Part: the body of a toy mug, for small hands. Its handle is a separate flat piece. Sizes in mm from the mug's axis and underside.
- The handle is 6 thick and 40 tall, centred at a height of 24. Its shoulders stand 28 from the axis. From them a tenon, 26 tall and 5.5 long, reaches into the body and is glued. The tenon's four edges that run into the body are rounded to 1.5.
- Children carry, pull and twist the mug by the handle; it must hold 90 N.
- It should look like a mug from above, with a lip that isn't clumsy, and be hollow.
- It stands on a rack with 9.5 slots, 29 apart, under an edge 92 above the rack.
- No sharp edges, and nothing that comes loose.
- Two in each set, so 10,000 a year.

Two wishes pull against each other: a slim lip and a wall deep enough for the tenon. So the wall changes. It is 8 mm thick over most of the height and thins to 3 mm over about the top 12 mm, where the eye and the fingers meet it.

The mortise is 6 mm deep, half a millimetre more than the tenon, so the handle's shoulders seat first. It leaves 2 mm of wood towards the inside and stays closed. The tenon's two flat cheeks give over 200 mm² of glue, so a straight 90 N pull makes about 0.4 MPa. A pull to the side loads the joint harder and should be tested.

The body is turned from beech and painted, 56 mm across and 48 high, which matches the 28 mm shoulder line and leaves 4 mm above and below the handle. The floor is 6 mm thick. The foot is wide enough to bridge the rack's slots. Foot and rim are rounded.

CAD program (CadQuery, mm):

```python
"""Mug."""

import cadquery as cq

GLUE = 0.1
SMALL_R = 1
MUG_D = 56
MUG_H = 48
MUG_RIM = 3
EAR_T = 6
EAR_Z = 24
MUG_WALL = 8
MUG_FLARE = 10
EAR_TENON = 26
MORTISE_DEEP = 6
MORTISE_R = 1.6
CUP_FLOOR, CUP_R = 6, 3


def turned(*corners):
    """A round piece about z from the corners (r, z) or (r, z, fillet) of its half section."""
    points = [c[:2] for c in corners]
    section = cq.Sketch().polygon(points + points[:1])
    for r, z, radius in (c for c in corners if len(c) == 3):
        corner = cq.selectors.NearestToPointSelector((r, z, 0))
        section = section.vertices(corner).fillet(radius).reset()
    return cq.Workplane("XZ").placeSketch(section).revolve(360, (0, 0), (0, 1))


def mortise(length, width):
    """The outline of the hole for a handle of that section with rounded edges."""
    return cq.Sketch().rect(length + 2 * GLUE, width + GLUE).vertices().fillet(MORTISE_R).reset()


r, bore = MUG_D / 2, MUG_D / 2 - MUG_WALL
mug = turned(
    (0, 0),
    (r, 0, CUP_R),
    (r, MUG_H, SMALL_R),
    (r - MUG_RIM, MUG_H, SMALL_R),
    (bore, MUG_H - MUG_FLARE, MUG_FLARE),
    (bore, CUP_FLOOR, CUP_R),
    (0, CUP_FLOOR),
)
ear_hole = (
    cq.Workplane(cq.Plane((r, 0, EAR_Z), (0, 0, 1), (1, 0, 0)))
    .placeSketch(mortise(EAR_TENON, EAR_T))
    .extrude(-MORTISE_DEEP)
)

result = mug.cut(ear_hole)
```
